Design the plate that closes the underside of a waterproof servo, 50,000 a year. Measured from the seam and the middle of the case, it meets a 40 × 20 mm aluminium case with a 37.5 × 17.5 mm opening, a soft seal ring in a groove just outside that opening, and four M2 screws at ±17.6, ±7.6, each pulling 100 N under a 4.4 mm washer head with a 2 × 0.6 mm O-ring. It also supports a 35.2 × 17 mm circuit board 0.8 mm above the seam, with parts up to 1.5 mm tall hanging from it, and at one end closes a notch that holds the lead's rubber grommet.

The plate is a flat lid with seats on both faces, which suits a two-plate mould in PA6-GF30, parted at the seam face.

It is 2 mm thick at the seam and screws. A lip 0.8 mm high enters the case with 0.1 mm of slip a side; it locates the plate and backs the seal ring. The board's long edges rest on it. Inside the lip the floor is thinned to 1.2 mm, which gives the hanging parts 1.6 mm.

Each screw hole has a gland 3.5 mm across and 0.45 mm deep, which squeezes the 0.6 mm O-ring by 25%. The washer head then lands on a ring of plastic from 3.5 to 4.4 mm: 100 N on 5.6 mm² is 18 MPa, which the glass-filled nylon carries. The lip is notched round the screws. The face at the lead's end stays flat, so it presses evenly on the grommet.

CAD program (CadQuery, mm):

```python
"""Bottom plate. Its outer face is at z = 0 and the seam at z = 2; the lip points up, into the case."""

import cadquery as cq

CASE_L = 40
CASE_W = 20
CASE_R = 1
WALL = 1.25
ROOM_L, ROOM_W = CASE_L - 2 * WALL, CASE_W - 2 * WALL
SLIP = 0.1  # a side, between the lip and the case
DRAFT = 1.2
EDGE_R = 0.2
ROOT_R = 0.35  # inside corners of the mouldings
SCREW_HOLE = 2.2
SCREW_X, SCREW_Y = 17.6, 7.6
SCREW_PLACES = [(sx * SCREW_X, sy * SCREW_Y) for sx, sy in ((-1, -1), (1, 1), (1, -1), (-1, 1))]
CORNER_NOTCH_R = 1.25
CORNER_R = 0.4
SCREW_GLAND_D = 3.5
SCREW_GLAND_H = 0.45
PLATE_T = 2
PLATE_FLOOR, PLATE_CORNER, LIP_W, LIP_H = 1.2, 3.3, 0.9, 0.8


def drafted(sketch, z0, z1, angle, end_r=0):
    """A prism of the sketch that stands on z0 and narrows toward z1, up or down; end_r rounds its edges at z1."""
    prism = cq.Workplane("XY", origin=(0, 0, z0)).placeSketch(sketch).extrude(z1 - z0, taper=angle)
    if end_r:
        prism = prism.faces(">Z" if z1 > z0 else "<Z").edges().fillet(end_r)
    return prism


def notched_room(inset, notch_r, corner_r):
    """The inside of the case, less a rounded notch at each case screw."""
    on_walls = "<X or >X or <Y or >Y"
    return (
        cq.Sketch()
        .rect(ROOM_L - 2 * inset, ROOM_W - 2 * inset)
        .push([(x + (5 if x > 0 else -5), y + (5 if y > 0 else -5)) for x, y in SCREW_PLACES])
        .rect(10 + 2 * notch_r, 10 + 2 * notch_r, mode="s")
        .reset()
        .vertices(f"not({on_walls})")
        .fillet(notch_r)
        .reset()
        .vertices(on_walls)
        .fillet(corner_r)
        .reset()
    )


outline = cq.Sketch().rect(CASE_L, CASE_W).vertices().fillet(CASE_R).reset()
plate = drafted(outline, PLATE_T, 0, DRAFT, EDGE_R)

# Locating lip, on which the board rests, and the room for its parts
lip = drafted(notched_room(SLIP, CORNER_NOTCH_R, CORNER_R), PLATE_T, PLATE_T + LIP_H, DRAFT)
plate = plate.union(lip).faces(">Z").edges().chamfer(EDGE_R)
room = (
    cq.Sketch()
    .rect(ROOM_L - 2 * (SLIP + LIP_W), ROOM_W - 2 * (SLIP + LIP_W))
    .vertices()
    .chamfer(PLATE_CORNER)
    .reset()
    .vertices()
    .fillet(CASE_R)
    .reset()
)
plate = plate.cut(drafted(room, PLATE_T + LIP_H, PLATE_FLOOR, DRAFT, ROOT_R))

# Screw holes, each with the gland of an O-ring
result = (
    plate.faces("<Z")
    .workplane(origin=(0, 0, 0))
    .pushPoints(SCREW_PLACES)
    .cboreHole(SCREW_HOLE, SCREW_GLAND_D, SCREW_GLAND_H)
)
```
